Sizes are from the plug's front face, backwards; x is across, z is up from the axis.
- Job: the hard front of a 250 V mains plug. It surrounds the outlet's body and holds three flat pins.
- Outlet: needs a recess 29 x 21 mm, 20 mm deep.
- Pins, 2 mm thick, inserted from behind: line and neutral 5 mm wide at x ±6.5, z -4; earth 6 mm wide at x 0, z +4. From 21 to 22.5 mm each is 0.4 mm wider. Lugs 2.8 mm wider than the pin then seat at 22.5 mm. Tails end at 30.5 mm.
- Each pin is pulled forwards with 98 N.
- A rigid plastic is cast behind, round the tails. It doesn't bond, yet must pass on a 137 N rearward pull.
- A soft grip covers everything behind 22 mm; keep within 28 x 21 mm there, and within 36 mm of the face.
- In front, stay within 37 x 28 mm.
- 70 °C; must be self-extinguishing. 100,000 a year.

The pins must stay square in a deep, thin-walled cup at 70 °C, so I choose PBT-GF30 V0, injection moulded along the pin axis with 0.5 degrees of draft. The cup is 32.8 x 24.8 mm at its back, with walls of 1.5 to 1.9 mm.

The floor is 2.5 mm thick. Its slots are 0.1 mm narrower than the pins' roots, for a light press, with a 0.4 mm lead-in at the back. Each pin's lugs bear on 4.4 mm² of floor, so 98 N gives 22 MPa.

The cast plastic needs something to hold. A skirt of 26 x 20 mm runs back to 31.5 mm, with a window 2.6 x 10 mm in each side wall, formed by slides. The wall is 1.4 mm thick there, so 137 N over both windows gives 137 / 28 = 4.9 MPa.

Fins 1.6 mm thick stand on the floor around the pins. They take up thick places in the casting, so its walls are more even.

The part in FreeCAD (millimetres):

```python
"""Shroud."""

import math
import FreeCAD as App
import Part
from FreeCAD import Vector

POLE_X, POLE_Z = 6.5, 4  # IEC 60320 C19 to C22: line and neutral 13 apart, earth 8 off
DRAFT = 0.5
SNUG = 0.1
LEAD_IN = 0.4
FUNNEL = 20
RECESS_W, RECESS_H, RECESS_R, RECESS_DEPTH, FLOOR_R = 29, 21, 1.8, 20, 0.4
SHROUD_W, SHROUD_H, SHROUD_R, SHROUD_L, RIM_R = 32.8, 24.8, 4, 22, 0.6
FLOOR_BACK, SKIRT_END = 22.5, 31.5
SKIRT_H, SKIRT_WALL = 20, 1.5
FIN_T = 1.6  # fins reach into the plastic cast behind and even its walls. Each: x, z, height, y of its end
SHROUD_FINS = [(-6.8, 4, 6.5, 34), (6.8, 4, 6.5, 34), (0, -5, 9, 31), (0, -3.7, 5.5, 34.5)]
BLADE_T = 2
BLADE_W = 5
EARTH_W = 6
ROOT_STEP = 0.2
BITE = 0.1
BLADE_AT = {"earth": (0, POLE_Z), "line": (-POLE_X, -POLE_Z), "neutral": (POLE_X, -POLE_Z)}
PLUG = dict(
    # Skirt: y of its root, floor and rim. Windows: y, and the box that cuts both
    skirt=(SHROUD_L, FLOOR_BACK, SKIRT_END), skirt_w=26, skirt_r=3, window=(27.2, (26, 2.6, 10)))


def rounded(y, width, height, radius):
    x, z = width / 2, height / 2
    a, b = x - radius, z - radius
    d = radius * math.sqrt(0.5)
    curves = [
        Part.LineSegment(Vector(-a, y, -z), Vector(a, y, -z)),
        Part.Arc(Vector(a, y, -z), Vector(a + d, y, -b - d), Vector(x, y, -b)),
        Part.LineSegment(Vector(x, y, -b), Vector(x, y, b)),
        Part.Arc(Vector(x, y, b), Vector(a + d, y, b + d), Vector(a, y, z)),
        Part.LineSegment(Vector(a, y, z), Vector(-a, y, z)),
        Part.Arc(Vector(-a, y, z), Vector(-a - d, y, b + d), Vector(-x, y, b)),
        Part.LineSegment(Vector(-x, y, b), Vector(-x, y, -b)),
        Part.Arc(Vector(-x, y, -b), Vector(-a - d, y, -b - d), Vector(-a, y, -z)),
    ]
    return Part.Wire([curve.toShape() for curve in curves])


def upright_slot(x, y, z, height, width):
    r = width / 2
    b = height / 2 - r
    curves = [
        Part.LineSegment(Vector(x + r, y, z - b), Vector(x + r, y, z + b)),
        Part.Arc(Vector(x + r, y, z + b), Vector(x, y, z + b + r), Vector(x - r, y, z + b)),
        Part.LineSegment(Vector(x - r, y, z + b), Vector(x - r, y, z - b)),
        Part.Arc(Vector(x - r, y, z - b), Vector(x, y, z - b - r), Vector(x + r, y, z - b)),
    ]
    return Part.Wire([curve.toShape() for curve in curves])


def rectangle(x, y, z, width, height):
    a, b = width / 2, height / 2
    return Part.makePolygon([
        Vector(x - a, y, z - b),
        Vector(x + a, y, z - b),
        Vector(x + a, y, z + b),
        Vector(x - a, y, z + b),
        Vector(x - a, y, z - b),
    ])


def drafted(start, end, width, height, radius, taper):
    """A rounded block from y = start to end; it narrows towards the end if taper > 0."""
    inset = abs(end - start) * math.tan(math.radians(taper))
    return Part.makeLoft([
        rounded(start, width, height, radius),
        rounded(end, width - 2 * inset, height - 2 * inset, radius - inset),
    ], True, True)


def skirt(end):
    root, _, rim = end["skirt"]
    return drafted(root, rim, end["skirt_w"], SKIRT_H, end["skirt_r"], DRAFT)


def skirt_room(end):
    _, floor, rim = end["skirt"]
    return drafted(floor, rim, end["skirt_w"] - 2 * SKIRT_WALL, SKIRT_H - 2 * SKIRT_WALL,
                   end["skirt_r"] - SKIRT_WALL, -DRAFT)


def windows(end):
    y, (dx, dy, dz) = end["window"]
    return Part.makeBox(dx, dy, dz, Vector(-dx / 2, y - dy / 2, -dz / 2))


def shroud_outside():
    outside = drafted(SHROUD_L, 0, SHROUD_W, SHROUD_H, SHROUD_R, DRAFT)
    return outside.fuse(skirt(PLUG)).removeSplitter()


def recess():
    room = drafted(RECESS_DEPTH, 0, RECESS_W, RECESS_H, RECESS_R, -DRAFT)
    floor = max(room.Faces, key=lambda face: face.CenterOfMass.y)
    return room.makeFillet(FLOOR_R, floor.Edges)


def make_shroud():
    shroud = shroud_outside().cut(recess()).cut(skirt_room(PLUG)).cut(windows(PLUG)).removeSplitter()
    rim = min(shroud.Faces, key=lambda face: face.CenterOfMass.y)
    shroud = shroud.makeFillet(RIM_R, rim.Edges)
    for x, z, height, end in SHROUD_FINS:
        inset = (end - FLOOR_BACK) * math.tan(math.radians(DRAFT))
        fin = Part.makeLoft([
            upright_slot(x, FLOOR_BACK, z, height, FIN_T),
            upright_slot(x, end, z, height - 2 * inset, FIN_T - 2 * inset),
        ], True, True)
        shroud = shroud.fuse(fin).removeSplitter()
    # Slots that grip the blades' roots, each with a lead-in
    flare = 2 * LEAD_IN * math.tan(math.radians(FUNNEL))
    for (x, z), blade_w in zip(BLADE_AT.values(), (EARTH_W, BLADE_W, BLADE_W)):
        width, height = blade_w + 2 * ROOT_STEP - BITE, BLADE_T + SNUG / 2
        slot = Part.makeBox(width, FLOOR_BACK - RECESS_DEPTH, height,
                            Vector(x - width / 2, RECESS_DEPTH - LEAD_IN, z - height / 2))
        lead_in = Part.makeLoft([
            rectangle(x, FLOOR_BACK, z, width + flare, height + flare),
            rectangle(x, FLOOR_BACK - LEAD_IN, z, width, height),
        ], True, True)
        shroud = shroud.cut(slot).cut(lead_in)
    return shroud.removeSplitter()


result = make_shroud()
Part.show(result)
```
